- In the top contact of an outdoor fuse, a coil spring presses a copper strip down on the fuse holder's cap. When the fuse melts the cap sinks, and the strip may follow it by 6 mm only. This part sets that limit.
- Datum: the strip's upper face. The strip is 1.21 mm thick there, with a 3.1 mm hole.
- Below the strip, the cap's flat tip comes within 1.1 mm of its lower face.
- Above, a fixed steel hood has a 6.5 mm hole. The upper face round this hole is 18.25 mm above the datum, in a recess 11.5 mm across at its floor.
- The spring surrounds the part, 21 mm inside.
- The strip flexes about a line 84 mm away, so the part tilts by up to 4 degrees. It also rises 2 mm whenever the cap snaps in.
- At the limit the spring still has 6 mm of compression at 9 N/mm.
- Rain, ice, -40 to 45 °C; 20,000 a year.

A headed pin, fixed in the strip and free in the hood, gives the limit with one piece. The underside of its head stands 24.25 mm above the strip, which is the 18.25 mm to the hood plus 6 mm of travel. The head is 8 mm across, so it cannot pass the 6.5 mm hole.

The shank is 4 mm and has 1.25 mm of room all round, so it neither binds as the strip tilts nor holds the strip up. A jam here would keep pressure off the cap, so I use stainless 304, which needs no coating on a sliding surface.

At the lower end a 3 mm tenon passes through the strip, and the shank's shoulder rests on top. The tenon's end is staked to 5 mm across and only 0.7 mm thick, which leaves about 0.4 mm to the cap. The load at the stop is 6 × 9 = 54 N, or 8 MPa of tension in the tenon. The strip is tilted there, so the head lands on its edge, 4 mm off the axis. The shank leans to the same side, which puts that edge another 24.25 × sin 4° = 1.7 mm out from the tenon, and up to 54 × 5.7 = 308 N mm bends the tenon too. Its section modulus is 2.65 mm³, so that adds 116 MPa. The sum, 124 MPa, is well below the 205 MPa or so at which annealed 304 yields.

The diameters step down from the head with no undercut, so the blank can be cold headed.

CAD program (build123d, mm):

```python
"""Guide rivet."""

from math import sqrt
from build123d import *

ARM_Z = 269
ARM_BOLT = 74
PIVOT_AT, LEAN = (-145.5, -310), 1.4
TUBE_X = -43
TOP_FERRULE_Z = 485
TOP_FERRULE_L = 38
RELIEF_L = 5
CAP_Z = TOP_FERRULE_Z + TOP_FERRULE_L + RELIEF_L
CAP_H = 29
DOME_R = 16
TIP_R = 3
DOME_Z = CAP_H - sqrt(DOME_R**2 - TIP_R**2)
COPPER_T = 1.21
HOOD_T = 2.28
HOOD_TOP = COPPER_T + HOOD_T
SOCKET_D = 10
SOCKET_H = 3
DIMPLE_H = 4
GUIDE_HEAD_D, GUIDE_HEAD_T, GUIDE_D = 8, 1.5, 4
FOLLOW = 6
TENON_D = 3
STAKE_D = 5
STAKE_T = 0.7


def spot(point, y=0):
    return Pos(point[0], y, point[1])


TOP = Pos(-ARM_BOLT, 0, ARM_Z)
PIVOT = spot(PIVOT_AT)
HOLDER = PIVOT * Rot(0, LEAN, 0)
DOME = (TOP.inverse() * HOLDER * Pos(TUBE_X, 0, CAP_Z + DOME_Z)).position
SOCKET_Z = DOME.Z + sqrt(DOME_R**2 - (SOCKET_D / 2 + SOCKET_H) ** 2)
GUIDE_Z = SOCKET_Z + SOCKET_H + COPPER_T
GUIDE_L = HOOD_TOP - DIMPLE_H + FOLLOW - GUIDE_Z
UP = (Align.CENTER, Align.CENTER, Align.MIN)

with BuildPart() as rivet:
    for d, z, length in ((STAKE_D, -COPPER_T - STAKE_T, STAKE_T), (TENON_D, -COPPER_T, COPPER_T), (GUIDE_D, 0, GUIDE_L), (GUIDE_HEAD_D, GUIDE_L, GUIDE_HEAD_T)):
        with Locations((0, 0, z)):
            Cylinder(d / 2, length, align=UP)

result = rivet.part
```
